We need the bottom and top decks of a freezer rack, ideally as one part used both ways up. The lowest of three drawers slides on the bottom deck.

Take the rack's front edge as x = 0 and the deck's outer face as z = 0. Uprights stand on both sides with their inner faces 136.4 mm apart. At the front they are joined to the deck at x = 6 and 19, z = 9. The rack's back has its inner face at x = 551.4 and inside corner radii of 0.6 mm. Drawers pass between the deck's sides and are 133.6 mm wide at most.

A drawer left hanging out pushes the top deck up with 45 N, spread across its width 100 mm behind the front edge. One side of the deck has no support between the front and rear uprights, whose joints centre on x = 12.5 and 544.5. Service runs from -86 °C to a 121 °C autoclave, with washing. We build 2,000 a year.

One plain channel serves as both decks: flanges up at the bottom, down at the top. It is laser cut from 0.6 mm stainless steel 304 and bent twice on the press brake.

The width over the flanges is 136.4 mm, to meet the uprights. That leaves 135.2 mm inside, or 0.8 mm each side of the widest drawer. The length is 550.5 mm, so the ends stop 0.3 mm short of the back's corner bends.

The flanges are 15 mm high. A 3 mm spot weld at z = 9 then sits clear of both the bend and the free edge. The flange is also the beam along the open side. Half of the 45 N push gives 22.5 x 87.5 x 444.5/532 = 1,645 N·mm, and on 0.6 x 15²/6 = 22.5 mm³ that is 73 MPa, well under the yield of 304. The flanges' free corners are rounded to 2 mm.

CAD program (build123d, mm):

```python
"""Channel. The base and, turned over, the top."""

from build123d import *

LENGTH = 552
WIDTH = 138
SHEET = 0.6
POST_T = 1.0
CORNER_R = 2
CORE_W = WIDTH - POST_T - SHEET  # over the flanges of top and base
CORE_L = LENGTH - 1.5  # ends short of the bends of the back
FLANGE = 15
POST_W = 25
WELD_D, WELD_DENT = 3, SHEET / 10  # the electrodes press these dents when the pieces are welded in their jigs; nothing cuts them
WELD_UP = 9
FRONT_WELD_PITCH = 13
POST_WELD_X = [(POST_W + s * FRONT_WELD_PITCH) / 2 for s in (-1, 1)]


def folded(plane, t, *corners, r=None):
    """Section of a bent sheet, from the corners of its middle line."""
    with BuildSketch(plane) as section:
        with BuildLine():
            FilletPolyline(*corners, radius=(r or t) + t / 2)
        trace(line_width=t)
    return section.sketch


def weld_spots(plane, spots):
    with BuildSketch(plane) as dents:
        with Locations(*spots):
            Circle(WELD_D / 2)
    return dents.sketch


y, z = (CORE_W - SHEET) / 2, SHEET / 2
with BuildPart() as channel:
    extrude(folded(Plane.YZ, SHEET, (-y, FLANGE), (-y, z), (y, z), (y, FLANGE)), CORE_L, dir=(1, 0, 0))
    fillet(channel.edges().filter_by(Axis.Y).group_by(Axis.Z)[-1], CORNER_R)
    for side in (-1, 1):
        inside = Plane.XZ.offset(side * (CORE_W / 2 - SHEET))
        extrude(weld_spots(inside, [(x, WELD_UP) for x in POST_WELD_X]), side * WELD_DENT, mode=Mode.SUBTRACT)

result = channel.part
```
